Where each corner post of a showcase meets its base moulding, at the two ends of the counter, we want a bright metal dressing that covers the joint and takes the rubs of bags and sleeves. Four a counter, 120 a year.

Heights are from the moulding's underside; depths are inward from the counter's outline. The post's flat face is 33 mm wide, at depth 62, and rises from height 69. The moulding then runs outward and down, with radii in brackets: flat to depth 46 (7); down to height 44 (hollow, 13); out to depth 24 (4); down to 36 (inside, 2); out to depth 4 (17); down to height 8 (14); then back to depth 10 at the underside.

The showcase is lifted on and off its counter, so nothing may hang below the moulding or catch on the surface under it. Edges must not snag cloth.

Sheet follows a moulding closely, and 120 a year does not pay for dies. The mount is therefore 0.6 mm nickel silver, cut flat, bent over the profile and polished. Nickel silver stays bright without plating that could rub through.

One strip runs from 35 mm up the post down over the whole moulding. It is 33 mm wide on the post, to match the flat face, and 43 mm on the moulding. The change of width comes 5 mm in front of the post, so the shoulders lie flat on the moulding's top. The corners at the top and at the shoulders are rounded to 2 mm.

The tightest inside bend is about 1.3 mm, over twice the thickness, so the sheet should not crack. The strip ends about 1.6 mm above the underside, clear of the counter.

Two 1.2 mm holes take 1 mm pins, one into the post and one into the flat of the lowest member. Cement behind the sheet keeps its thin edges down.

The model, in OpenSCAD:

```openscad
// Mount.

$fn = 96;

EPS = 0.01;

BASE_H = 69;
CASE_IN = 62;
CASE_POST_W = 40;
CASE_POST_R = 7;
SHEET = 0.6;
SHEET_GAP = 0.05;
PIN_HOLE = 1.2;
MOUNT_W = 43;
MOUNT_TAB = 35;
MOUNT_SHOULDER = 57;
MOUNT_R = 2;
ON_SHEET = SHEET_GAP + SHEET;
BASE_FACE = [[46, BASE_H, 7], [46, 44, 13], [24, 44, 4], [24, 36, 2], [4, 36, 17], [4, 8, 14]];  // bead, cove, quirk, torus
top = BASE_H + MOUNT_TAB;
MOUNT_PATH = [[CASE_IN, top + EPS], [CASE_IN, BASE_H, 2], each BASE_FACE, [8.5, 2]];
MOUNT_TAB_W = CASE_POST_W - CASE_POST_R;
MOUNT_PINS = [[0, BASE_H + 22], [0, 16]];

function unit(v) = v / norm(v);

function reversed(list) = [for (i = [len(list) - 1 : -1 : 0]) list[i]];

// Points of the arc of radius r that rounds corner q between its neighbours p and n.
function arc(p, q, n, r) =
    let (
        u = unit(p - q),
        v = unit(n - q),
        angle = acos(u * v),
        centre = q + unit(u + v) * r / sin(angle / 2),
        start = q + u * r / tan(angle / 2) - centre,
        from = atan2(start.y, start.x),
        sweep = (180 - angle) * sign(cross(v, u)),
        steps = ceil($fn * abs(sweep) / 360)
    )
    [for (i = [0 : steps]) centre + r * [cos(from + sweep * i / steps), sin(from + sweep * i / steps)]];

// Polygon of [x, y] corners and rounded [x, y, r] corners.
module section(corners) {
    count = len(corners);
    points = [for (c = corners) [c.x, c.y]];
    polygon([
        for (i = [0 : count - 1])
            each len(corners[i]) == 3
                ? arc(points[(i + count - 1) % count], points[i], points[(i + 1) % count], corners[i][2])
                : [points[i]]
    ]);
}

function symmetric(half) = [
    each half,
    for (c = reversed(half)) len(c) == 3 ? [-c.x, c.y, c[2]] : [-c.x, c.y]
];

// Corners of the line that runs at a gap in front of the wooden face.
function sheet_side(path, gap) =
    let (
        last = len(path) - 1,
        foot = path[last - 1],
        end = path[last],
        run = end.x - foot.x,
        drop = foot.y - end.y,
        slope = norm([run, drop])
    )
    [
        [path[0].x - gap, path[0].y],
        for (i = [1 : last - 2])  // inner and outer corners take turns
            [path[i].x - gap, path[i].y + gap, path[i][2] + (i % 2 == 0 ? gap : -gap)],
        [foot.x - gap, foot.y - gap * (slope - drop) / run, foot[2] + gap],
        [end.x - gap * drop / slope, end.y - gap * run / slope]
    ];

front_view = [[MOUNT_W / 2, 0], [MOUNT_W / 2, BASE_H + 1], [MOUNT_TAB_W / 2, BASE_H + 1], [MOUNT_TAB_W / 2, top, MOUNT_R]];
top_view = [[MOUNT_W / 2, 0], [MOUNT_W / 2, MOUNT_SHOULDER, MOUNT_R], [MOUNT_TAB_W / 2, MOUNT_SHOULDER], [MOUNT_TAB_W / 2, CASE_IN]];

profile = [each sheet_side(MOUNT_PATH, ON_SHEET), each reversed(sheet_side(MOUNT_PATH, SHEET_GAP))];

module sheet() {
    rotate([90, 0, 90])
        linear_extrude(2 * MOUNT_W, center = true)
            section(profile);
}

module front() {
    translate([0, CASE_IN, 0])
        rotate([90, 0, 0])
            linear_extrude(CASE_IN)
                section(symmetric(front_view));
}

module plan() {
    linear_extrude(top + 2 * EPS)
        section(symmetric(top_view));
}

module pins() {
    for (pin = MOUNT_PINS)
        translate([pin.x, 0, pin.y])
            rotate([-90, 0, 0])
                cylinder(h = CASE_IN, d = PIN_HOLE);
}

difference() {
    intersection() {
        sheet();
        front();
        plan();  // the shoulders lie flat on the moulding
    }
    pins();
}
```
